- One of two side walls in the front part of a glass-loading arm.
- Datum: front end of the wall, at the underside of the arm's 50 × 4 mm top flat. The wall is welded along this underside.
- 1,000 mm back, it butts onto a rear side wall, 3 mm thick and 96 mm deep.
- A 3 mm sole is welded along the lower edge and runs over a 60 mm drum. With the arm at rest the drum's axis is 8 mm behind the datum.
- The machine frame's top is then 114 mm below the datum, and the drum must clear it.
- Load: 826 N of glass per arm, taken midway between the drum and a pivot 1,640 mm behind it.
- Indoors; 720 a year.

The drum sets the shape. With the full 96 mm depth at the front, the sole and drum would reach 96 + 3 + 60 = 159 mm below the top flat, well into the frame at 114. So the lower edge rises 50 mm over the 1,000 mm length, leaving 46 mm at the tip. The drum then clears the frame by about 4.6 mm. One straight slope lets the sole be a plain flat and the arm roll without a bump.

The wall is 3 mm S235, matching the rear wall at the butt weld. The worst bending is 826 × 1,640 / 4 = 339 N m. There the wall is 87 mm deep, and the pair alone carries it at about 45 MPa, without counting the top flat.

It is a flat laser-cut blank with four straight sides and no holes.

The model, in build123d:

```python
"""Arm nose. y runs back from the wall's front end; z = 0 is the height of the arm's pivot, 47 mm below the datum at the top flat's underside."""

from build123d import *

X = Vector(1, 0, 0)
Y = Vector(0, 1, 0)
ARM_T = 3
ARM_TOP = 51
ARM_BOTTOM = -49
SPINE_T = 4
NOSE_RUN = 1000
NOSE_RISE = 50


def across(way, at=0):
    """The sketch plane square to an axis: (y, z) for X, (x, z) for Y, (x, y) for Z."""
    return Plane.YZ.offset(at) if way == X else Plane.XZ.offset(-at) if way == Y else Plane.XY.offset(at)


def outline(plane, corners):
    """A sketch through corners (u, v) or (u, v, radius)."""
    with BuildSketch(plane) as sketch:
        Polygon(*[c[:2] for c in corners], align=None)
        for u, v, radius in (c for c in corners if len(c) == 3):
            fillet(sketch.vertices().sort_by_distance((u, v, 0))[0], radius)
    return sketch.sketch


def prism(way, corners, start, end, mode=Mode.ADD):
    extrude(outline(across(way, start), corners), end - start, dir=way, mode=mode)


with BuildPart() as p:
    prism(X, [(0, ARM_TOP - SPINE_T), (0, ARM_BOTTOM + NOSE_RISE), (NOSE_RUN, ARM_BOTTOM), (NOSE_RUN, ARM_TOP - SPINE_T)], -ARM_T / 2, ARM_T / 2)

result = p.part
```
